On the left of the boom, one upright plate must carry the boom's foot pin and the boom cylinder's foot, and also stiffen the deck's tail. Twelve a year.

Datum: the foot pin's axis, with distances given backward and upward.
- Pin collars to weld in: 105 mm diameter at the datum, and 82 mm at 1,065 back, 160 up.
- Deck top: 140 below, starting 155 back. The rear wall is at 1,884.
- An 80 mm square tube crosses at 45 back, 120 below.
- Hoses cross in four places: two at 374 back, 50 below; eight from 520 to 630 back, 60 below to 5 up, with the horn's 7 mm cable over them at 539 back, 20 up; ten from 693 to 835 back, 20 below to 5 up; two pump hoses at 928 back, 58 up.
- A control box stands beside it, 26 mm from the cheek's inner face.

The cylinder pushes with 196 kN, shared with a second cheek. A 195 kg counterweight stands on the deck 2,048 back.

The cylinder's 98 kN share runs almost straight from one collar to the other, so that line must stay solid. I put every hose opening below it: two round holes of 84 mm and two windows with 30 mm corners. Above the larger window a band about 100 mm deep remains on the line of force. In 15 mm S355 it sees 98,000 / (100 × 15) = 65 MPa. The control box leaves 26 mm, so 15 mm fits.

The front wraps the foot collar with a radius of 74 mm and sits astride the square tube, which can then be welded to it. A rolled tube may be 1% over size, or 80.8 mm, and would jam in a notch of exactly 80 mm. The notch is therefore 82 mm wide, which leaves 1 mm on each side of an 80 mm tube. The other plates astride this tube need the same 82 mm, and I ask it of their designers.

Behind the cylinder's foot the plate runs on as a spine on the deck. It falls from about 160 mm high to 30 mm near the rear wall, as the bending from the counterweight fades. The whole piece is about 1.95 m long and laser-cut in one, so no joint lies between the collars and the tail.

The model, in FreeCAD:

```python
"""Long cheek. The left one, which runs on as the spine of the deck's tail.

x runs backward, y upward and z to the left, from the inner face. The foot pin's axis, the brief's datum, lies at (-870, 660).
"""

import math
import FreeCAD as App
import Part
from FreeCAD import Vector


def polar(r, angle, about=(0, 0)):
    return about[0] + r * math.cos(math.radians(angle)), about[1] + r * math.sin(math.radians(angle))


def heading(a, b):
    return math.degrees(math.atan2(b[1] - a[1], b[0] - a[0]))


CHEEK = 15
SLAB = 20
WELD_PLAY = 0.35
PIN, BIG_PIN, FOOT_PIN = 40, 50, 65
COLLAR_D = {PIN: 82, BIG_PIN: 92, FOOT_PIN: 105}
BEAM = 80
BEAM_WALL = 8
TUBE_PLAY = 1  # on each side of the square tube, which may be rolled 1% over size
DECK_Z = 500
DECK_TOP = DECK_Z + SLAB
BOOM_FOOT = (-870, 660)
BOOM_RAM_FOOT = (195, 820)
FOOT_R = 74
NOSE_TUBE_AT = (-825, 540)
HOSE_HOLES, HOSE_HOLE_D = [(-496, 610), (58, 718)], 84  # the cheeks are opened only where hoses cross them
HOSE_WINDOWS = [((-376, 584), (-224, 692)), ((-194, 618), (-18, 688))]
SPINE = [(1005, DECK_TOP), (1005, DECK_TOP + 30), (310, 680, 150)]


class Lobe(tuple):
    """A round end (x, y, r) about a centre; a plain (x, y, r) is a corner with that fillet."""


def outline(corners):
    """Draws a contour of straights and arcs, as a plate of the cheek's thickness. With lobes it runs anticlockwise."""
    runs, arcs, edges = [], {}, []
    for a, b in zip(corners, corners[1:] + corners[:1]):
        ra, rb = (c[2] if isinstance(c, Lobe) else 0 for c in (a, b))
        way = heading(a, b) - math.degrees(math.asin((rb - ra) / math.dist(a[:2], b[:2])))
        runs.append([polar(ra, way - 90, a), polar(rb, way - 90, b), way])
    for k, c in enumerate(corners):
        before, after = runs[k - 1], runs[k]
        turn = (after[2] - before[2]) % 360
        if isinstance(c, Lobe):
            middle = polar(c[2], before[2] - 90 + turn / 2, c)
        elif len(c) > 2 and c[2]:
            turn = (turn + 180) % 360 - 180
            back, hand = c[2] * abs(math.tan(math.radians(turn / 2))), math.copysign(90, turn)
            before[1], after[0] = polar(-back, before[2], c), polar(back, after[2], c)
            middle = polar(c[2], before[2] - hand + turn / 2, polar(c[2], before[2] + hand, before[1]))
        else:
            continue
        arcs[k] = Part.Arc(Vector(*before[1]), Vector(*middle), Vector(*after[0]))
    for k, (start, end, way) in enumerate(runs):
        if k in arcs:
            edges.append(arcs[k].toShape())
        edges.append(Part.LineSegment(Vector(*start), Vector(*end)).toShape())
    return Part.Face(Part.Wire(edges)).extrude(Vector(0, 0, CHEEK))


def window(a, b, r):
    return outline([(a[0], a[1], r), (b[0], a[1], r), (b[0], b[1], r), (a[0], b[1], r)])


def holes(d, spots):
    return [Part.makeCylinder(d / 2, CHEEK + 2, Vector(x, y, -1)) for x, y in spots]


def collar_holes(pin, *spots):
    return holes(COLLAR_D[pin] + WELD_PLAY, spots)


def nose():
    """The front of the cheek: round the foot pin, astride the square tube, and on to the deck."""
    half = BEAM / 2 + TUBE_PLAY
    front, rear, top = NOSE_TUBE_AT[0] - half, NOSE_TUBE_AT[0] + half, NOSE_TUBE_AT[1] + BEAM / 2
    return [Lobe((*BOOM_FOOT, FOOT_R)), (front - 10, DECK_TOP), (front, DECK_TOP), (front, top, 2 * BEAM_WALL), (rear, top, 2 * BEAM_WALL), (rear, DECK_TOP)]


tail = SPINE

cheek = outline([*nose(), *tail, Lobe((*BOOM_RAM_FOOT, 58)), (-640, 750, 600)])
openings = collar_holes(FOOT_PIN, BOOM_FOOT)
openings += collar_holes(PIN, BOOM_RAM_FOOT)
openings += holes(HOSE_HOLE_D, HOSE_HOLES)
for corners in HOSE_WINDOWS:
    openings.append(window(*corners, 30))

result = cheek.cut(openings)
Part.show(result)
```
